Insulation is needed between the floor of a hot plate's tray and the steel well in which its 260 °C platen stands. Positions are from the centre of the tray's floor.

- The tray is 359.2 x 279.2 mm inside, with 2 mm radii where floor and walls meet.
- The well's underside, 280 x 200 mm, lies 15 mm above the floor. The well hangs from above and must not be pushed up.
- It is lowered into place with its fittings on. At the centre a soft lead sleeve, 20 mm across with a 22 mm barb, runs down through the tray. At (±115, ±52) are 15 mm washers and screw heads that project 4 mm and move 0.7 mm outward with heat.
- A ring of insulation, 357 x 268 mm outside, 284 x 204 mm inside and 24.5 mm thick, rests on top. It reaches under the well's rim, whose underside lies 39 mm above the tray's floor.
- Loss through the well's area: 0.5 W/K at most.
- 500 a year.

Ceramic fibre board stands the temperature and keeps its shape under the ring that rests on it. A router cuts it to size.

The board is 14 mm thick. The missing 1 mm is deliberate: a full 15 mm board that came out slightly thick would lift the well. At 14.5 mm it would still be too thick under the ring: 14.5 + 24.5 = 39 mm leaves no gap below the well's rim. At 14 mm, board and ring together reach 38.5 mm, which frees the rim by 0.5 mm. At about 0.1 W/m·K, the well's area passes 0.1 x 0.056 / 0.014 = 0.40 W/K, within the limit.

In plan it is 354 x 274 mm. That leaves 2.6 mm a side, so it lies flat inside the tray's 2 mm bend radii.

Five holes go right through, all 26 mm across. The central one clears the sleeve's barb by 2 mm all round, so the well can be lowered without catching. The other four clear the washers by 5.5 mm, far more than their 0.7 mm of travel. Pockets 4 mm deep would insulate slightly better there, but need a second cutting depth.

The model, in OpenSCAD:

```openscad
// Floor insulation.

$fn = 96;

sleeve_d = 20;
tray_w = 366;
tray_d = 286;
floor_board = 15;
skim = 1;  // gap between the board and the well's underside; leaves 0.5 between the ring and the well's rim
heater_pitch = 52;
legs = corners(115, heater_pitch);
eps = 0.01;

function corners(x, y) = [[-x, -y], [x, -y], [-x, y], [x, y]];

module rounded_rectangle(w, d, r) {
    offset(r) square([w - 2 * r, d - 2 * r], center = true);
}

difference() {
    linear_extrude(floor_board - skim)
        rounded_rectangle(tray_w - 12, tray_d - 12, 3);
    for (p = concat([[0, 0]], legs))
        translate([p[0], p[1], -eps])
            cylinder(h = floor_board - skim + 2 * eps, r = sleeve_d / 2 + 3);
}
```
